Neighbouring rollers in a crossed roller bearing spin against each other where they touch. Design the separator that goes between each pair.

The bearing holds forty steel rollers, 4 mm in diameter and 3.9 mm long, on a 70 mm circle, each with its axis at right angles to the last. Evenly spread, they leave 1.475 mm between neighbours. Two 90° V raceways enclose the train in a square channel, 4 mm across its flats. The whole train should keep about 1 mm of slack.

The separator carries none of the bearing's load; it only pushes the next roller along, at an output speed of up to 130 rpm, in grease. It goes in through a 6 mm radial hole. With forty in each bearing we need 200,000 a year.

At 200,000 a year a small moulding is the obvious route, and acetal slides well on steel. It is parted round its middle, with the gate on the edge, so both working faces are clean.

A plain disc is enough, since it touches a roller on each side and carries no bearing load. At 1.45 mm thick it leaves 0.025 mm per gap, which adds up to 1 mm over forty. Moulding alone won't keep that slack: each 0.01 mm on the mean thickness shifts it by 0.4 mm, and 0.025 mm too much uses it all up. So the mould is corrected after its first samples to bring the mean within 0.01 mm, and the last spacer in each bearing is picked from graded thicknesses, 1.06 to 1.84 mm, to set the slack at 1 mm. A diameter of 3.6 mm leaves 0.2 mm to each flank of the 4 mm channel and passes the loading hole.

Each face has a dish 2 mm across and 0.2 mm deep that holds grease where the roller rubs. The web between the two dishes is still 1.05 mm thick. Both faces are alike, so it cannot be put in the wrong way round.

CAD program (CadQuery, mm):

```python
"""Roller spacer. A disc with a grease pocket in each face"""

import cadquery as cq

SPACER_D, SPACER_L, DISH_D, DISH_DEPTH = 3.6, 1.45, 2, 0.2  # 1 mm of slack in the whole train, set by sizing the last spacer

face, dish = SPACER_L / 2, SPACER_L / 2 - DISH_DEPTH
half = [(0, dish), (DISH_D / 2 - DISH_DEPTH, dish), (DISH_D / 2, face), (SPACER_D / 2, face)]
spacer = (
    cq.Workplane("XZ")
    .polyline(half + [(r, -z) for r, z in half[::-1]])
    .close()
    .revolve(360, (0, 0), (0, 1))
)

result = spacer
```
